- Job: links a cylinder's rod to a guided plate that never lines up with it exactly.
- Datum: the plate's rear face, slide retracted; distances rearward.
- On the plate sits a flange with a recess 18.2 mm across and 3.3 deep, then a 13.9 opening; its rear face is at 7.4. The link must float about 0.7 mm sideways, with hardly any end play.
- The rod's tip is at 14.5: a plain point 5.2 x 3.5, then 1/4-28 thread. The tip must bottom, because that places the piston.
- A jam nut 4.0 thick locks the rod; the cylinder's nose begins at 30.7.
- 157 N push, 140 N pull; 431 N pull at 17 bar.
- Fitters undo it with spanners, in oil mist. 1,000 a year.

The link has to push on the plate, pull on the flange and slide sideways between them. A headed stem does that in one turned piece. Stainless 303 cuts well and stands the oil mist; it is passivated.

The head is 16.7 mm across and 3.2 thick, the shank 12.4. Both have 0.75 of float in the flange, and the head has 0.1 of end play. Under the head, 431 N over 67 mm² is 6.4 N/mm².

The stem is 24.9 long. With the jam nut behind it, 1.8 mm stays free before the nose.

The hole from the tail is 10.5 deep, its first 9.0 threaded. The rod's point bottoms there with about 6.4 mm of thread engaged, one diameter.

Two flats at the tail, 11.1 across and 6.6 long, take the same 7/16 in spanner as the jam nut.

The model, in build123d:

```python
"""Coupler stem. z = 0 is the head's front face, 0.1 behind the plate's rear face, and z runs rearward.
Names that end in _Y are places on the slide, counted forward from a zero 3.05 behind the plate's rear face."""

from collections import namedtuple
from build123d import *

Thread = namedtuple("Thread", "d pitch drill")
UNF_1_4 = Thread(IN / 4, IN / 28, 5.45)
LEAD_IN = 0.5
HEAD_SEAT_AT = 1.59 * IN
BUMPER_H = 0.12 * IN
PLATE_REAR_Y = BUMPER_H
STEM_D = 12.4
STEM_L = 24.9
STEM_FLATS = 7 / 16 * IN
STEM_FLAT_L = 6.6
STEM_HEAD_D, STEM_HEAD_T, STEM_TAP = 16.7, 3.2, 9.0
END_PLAY = 0.1
STEM_Y = PLATE_REAR_Y - END_PLAY
NOSE_L = IN / 2
NOSE_Y = NOSE_L - HEAD_SEAT_AT
ROD_DOG_L = 3.5
ROD_OUT = ROD_DOG_L + IN / 2
ROD_Y = NOSE_Y + ROD_OUT
STEM_DRILL = ROD_Y - STEM_Y + STEM_L


def half_section(*points):
    """A turned outline from (radius, z) points."""
    with BuildSketch(Plane.XZ) as outline:
        Polygon(*points, align=None)
    return outline.sketch


with BuildPart() as stem:
    revolve(half_section((0, 0), (STEM_HEAD_D / 2, 0), (STEM_HEAD_D / 2, STEM_HEAD_T), (STEM_D / 2, STEM_HEAD_T), (STEM_D / 2, STEM_L), (0, STEM_L)), Axis.Z)
    ends = stem.edges().filter_by(GeomType.CIRCLE).sort_by(Axis.Z)
    chamfer([ends[0], ends[-1]], LEAD_IN)
    with Locations((0, 0, STEM_L)):
        CounterBoreHole(UNF_1_4.drill / 2, UNF_1_4.d / 2, STEM_TAP, STEM_DRILL)
        with GridLocations(0, STEM_FLATS + STEM_D, 1, 2):
            Box(STEM_D, STEM_D, 2 * STEM_FLAT_L, mode=Mode.SUBTRACT)

result = stem.part
```
